- Covers a fan opening in the end wall of a control cabinet, and holds its filter.
- Datum: the fan's axis on the wall's outer face.
- Wall: 1.5 mm steel sheet with four holes on a 105 mm square. The fan's opening in it is nine level slots, 8 mm high at a pitch of 12 mm and up to 112 mm long; the 4 mm bars between them keep the mat off the fan. The 120 mm fan, 25 mm thick, is behind it; its 4.2 × 38 tapping screws come through fan and wall from inside.
- Filter mat: 112 mm wide, 92 high, 3 thick, lying against the wall. It must not be sucked or blown out.
- Room: the cabinet's top is 71 mm above the axis, and its nearer side 73 mm away.
- Rain falls from above; sparks and grinding dust fly about.
- One at each end of the cabinet, 48 a year.

Slanted slats inside a frame would need a costly mould, and 48 a year don't pay for one. Sintered PA12 makes frame and slats in one piece, and it is then painted.

The frame is 140 mm square, which covers the fan and stays inside the cabinet's outline. It is 14 mm thick because of the screws: 38 mm less fan and wall leaves 11.5 mm, so the pilot holes go 12 mm deep from behind and 2 mm stays closed in front.

The window is 112 × 92 mm, the size of the mat. Eight slats start 3 mm from the wall, so the mat lies behind them and can't come out. Each is 2.5 mm thick, measured upright, and drops 7 mm toward the outside, which sheds rain. Air passes through gaps 9 mm high, yet only 2 mm of each is open to something flying in level. The front edges are chamfered by 2 mm.

The model, in FreeCAD:

```python
"""Vent frame."""

import FreeCAD as App
import Part
from FreeCAD import Vector

TAPPING = {2.9: (5.5, 2.4, 2.2), 4.2: (8, 3.5, 3.2)}  # pan head, its height, pilot hole
FAN_SCREWS = 105
VENT_SIZE = 140
VENT_T = 14
VENT_WINDOW = (112, 92)
VENT_SLATS = 8
FILTER_T = 3


def grid_of(across, along):
    return [Vector(i * across / 2, j * along / 2, 0) for i in (-1, 1) for j in (-1, 1)]


PILOT = TAPPING[4.2][2]


def make_vent_frame():
    width, height = VENT_WINDOW
    frame = Part.makeBox(VENT_SIZE, VENT_SIZE, VENT_T, Vector(-VENT_SIZE / 2, -VENT_SIZE / 2, 0))
    frame = frame.makeFillet(4, [e for e in frame.Edges if e.BoundBox.ZLength > VENT_T / 2])
    frame = frame.makeChamfer(2, [e for e in frame.Edges if e.BoundBox.ZMin > VENT_T - 0.01])
    frame = frame.cut(Part.makeBox(width, height, VENT_T, Vector(-width / 2, -height / 2, 0)))

    slats = []
    for k in range(VENT_SLATS):
        y = height / 2 - k * height / VENT_SLATS - 1
        corners = [(y, FILTER_T), (y - 2.5, FILTER_T), (y - 9.5, VENT_T - 1), (y - 7, VENT_T - 1)]
        points = [Vector(-width / 2, v, z) for v, z in corners]
        profile = Part.Face(Part.makePolygon(points + points[:1]))
        slats.append(profile.extrude(Vector(width, 0, 0)))
    frame = frame.multiFuse(slats).removeSplitter()

    holes = [Part.makeCylinder((PILOT + 0.3) / 2, VENT_T - 2, spot) for spot in grid_of(FAN_SCREWS, FAN_SCREWS)]
    return frame.cut(holes)


result = make_vent_frame()
Part.show(result)
```
